A sealed transformer is filled and topped up with its oil at 45 °C, so the crew must be able to measure the top oil without opening the tank. Design the dry well that takes their thermometer.

Zero is the upper face of the cover, a 5 mm steel plate with a 20.3 mm hole. The thermometer needs a 12 mm bore that reaches at least 70 mm below zero. Bolt heads on the core's frame begin at 90 below, so end short of these.

Above the cover, a screw cap keeps the rain out. It has an M20 x 1.5 female thread, 13 mm long in a cavity 16 deep, and is 30 mm across flats. It should seat about 10 mm up, clear of the cover.

The oil reaches 100 °C and 30 kPa, and none may get into the bore. Outdoors, -25 to +40 °C. We make 400 transformers a year with one each.

Oil must stay out of the bore for good, so the well is turned from solid S235 bar and drilled from the top only. It has no plug or seam at the bottom, and it welds to the cover.

Below zero it is 20 mm in diameter, to pass the cover's hole, and 80 long, which ends 10 above the bolt heads. The 12 mm bore keeps its full width to 72 below zero. The wall is 4 mm thick, and 4.4 mm remain under the drill's point.

A collar of 25 mm rests on the cover and sets the depth. Its top, 10 mm up, is the shoulder for the cap, which leaves the weld free.

The M20 x 1.5 thread ends at 22, so 12 mm stand in the cap's 16 mm cavity and the cap meets the shoulder first. A relief groove, 3 mm wide and 17.7 in diameter, lets its thread run down that far, and still leaves 2.85 mm of wall.

The model, in CadQuery:

```python
"""Thermometer pocket."""

import cadquery as cq

RELIEF_W = 3
RELIEF_UNDER = 2.3
LEAD_IN = 1
DRILL_POINT = 0.3  # of the diameter, at 118 degrees
POCKET_D, POCKET_BORE, POCKET_DEPTH, POCKET_FLOOR = 20, 12, 80, 8  # the well in the top oil
POCKET_COLLAR_D, POCKET_SHOULDER, POCKET_H = 25, 10, 22  # above the cover


def stepped(z, *steps, point=0):
    """Half section of a stepped shaft or bore that begins at z; each step is a diameter and the z where it ends. A drill's point reaches further."""
    points = [(0, z)]
    for d, end in steps:
        points += [(d / 2, points[-1][1]), (d / 2, end)]
    return cq.Workplane("XZ").polyline([*points, (0, points[-1][1] + point)]).close()


pocket = (
    stepped(-POCKET_DEPTH, (POCKET_D, 0), (POCKET_COLLAR_D, POCKET_SHOULDER), (POCKET_D - RELIEF_UNDER, POCKET_SHOULDER + RELIEF_W), (POCKET_D, POCKET_H))
    .revolve(360, (0, 0, 0), (0, 1, 0))
    .faces("<Z or >Z")
    .edges()
    .chamfer(LEAD_IN)
)
bore = stepped(POCKET_H, (POCKET_BORE, POCKET_FLOOR - POCKET_DEPTH), point=-DRILL_POINT * POCKET_BORE).revolve(360, (0, 0, 0), (0, 1, 0))

result = pocket.cut(bore)
```
